- Roof for the small cabin of a survey boat. It closes the cabin against rain and shades the lamp window in its front.
- Datum: the cabin's top edge, z = 0; centre line x = 0; y aft from the cabin's front face.
- Cabin walls, 2 mm thick: outside half width 41 at y = 0, widening to 55 at y = 16 and straight on to y = 71.
- A lamp unit inside, 72 wide, reaches the top edge from y = 2 to 22; its plugs reach back to y = 30.
- A flat cover lies on the same level behind y = 71.2 and outside x = ±56.2.
- Shade: at least 20 mm ahead of the front face.
- Load: a hand's push of 100 N down at y = 16.
- Ten a year, outdoors.

A flat lid would close the cabin, but a hollow dome sheds water and is stiffer under a hand. This one is 18 mm high with a 2 mm crown, in PETG, sealed with epoxy. The push of 100 N is still to be tested on it.

The front is half an ellipse that reaches 26 mm ahead of the cabin and serves as the visor. The rim is 112 mm wide and ends at y = 71, just inside the cover's cut-out.

It is printed crown down, so the hollow is open upward. Sides and front spread at about 45°. The back spreads at 57° from the vertical, the hardest face to print cleanly.

A spigot 3 mm deep drops inside the walls with 0.2 mm of gap. It runs along the sides and back only, starting at y = 34, so it stays clear of the lamp unit and its plugs.

CAD program (CadQuery, mm):

```python
"""Cabin roof. A hollow dome with a visor; a spigot behind the lamp unit locates it inside the cabin's walls.

Drawn in the boat's coordinates: the cabin's front face lies at y = 314 and its top edge at z = 294."""

import cadquery as cq

THIN = 2  # wall of the superstructure
FIT = 0.2
LEAD_IN = 0.5
CABIN_TOP, CABIN_FRONT, TOWER_X, TOWER_BACK = 294, 314, 55, 385
TOWER = [(41, CABIN_FRONT), (TOWER_X, 330), (TOWER_X, TOWER_BACK)]
ROOF_CENTRE, ROOF_RIM, ROOF_TOP = 330, 297, 312
ROOF_EAVE, ROOF_CROWN = (56, 42, TOWER_BACK), (42, 28, 362)  # half width, reach forward, after end
BAY_DEPTH = 20
LAMP_BOARD_Y = CABIN_FRONT + THIN + BAY_DEPTH


def level(z):
    return cq.Workplane("XY", origin=(0, 0, z))


def both(half):
    """An outline from its port half."""
    return [*half, *[(-x, y) for x, y in reversed(half)]]


def plan(half, z, inset):
    return level(z).polyline(both(half)).close().offset2D(-inset, "intersection").val()


def roof_plan(z, half, reach, back):
    return (
        level(z)
        .moveTo(half, ROOF_CENTRE)
        .lineTo(half, back)
        .lineTo(-half, back)
        .lineTo(-half, ROOF_CENTRE)
        .ellipseArc(half, reach, 180, 360)
        .close()
        .val()
    )


def loft(*sections):
    return cq.Workplane(obj=cq.Solid.makeLoft(list(sections), True))


spigot = [(TOWER_X, LAMP_BOARD_Y + 10), (TOWER_X, TOWER_BACK)]
crown = [(30, CABIN_FRONT - 4), (ROOF_CROWN[0] - 1, ROOF_CENTRE), (ROOF_CROWN[0] - 1, ROOF_CROWN[2])]

result = (
    loft(roof_plan(CABIN_TOP, *ROOF_EAVE), roof_plan(ROOF_RIM, *ROOF_EAVE), roof_plan(ROOF_TOP, *ROOF_CROWN))
    .union(loft(plan(spigot, CABIN_TOP, THIN + FIT), plan(spigot, CABIN_TOP - 2, THIN + FIT), plan(spigot, CABIN_TOP - 3, THIN + FIT + LEAD_IN)))
    .cut(loft(plan(TOWER, CABIN_TOP - 3, 2 * THIN + FIT), plan(TOWER, ROOF_RIM, 2 * THIN + FIT), plan(crown, ROOF_TOP - THIN, THIN)))
)
```
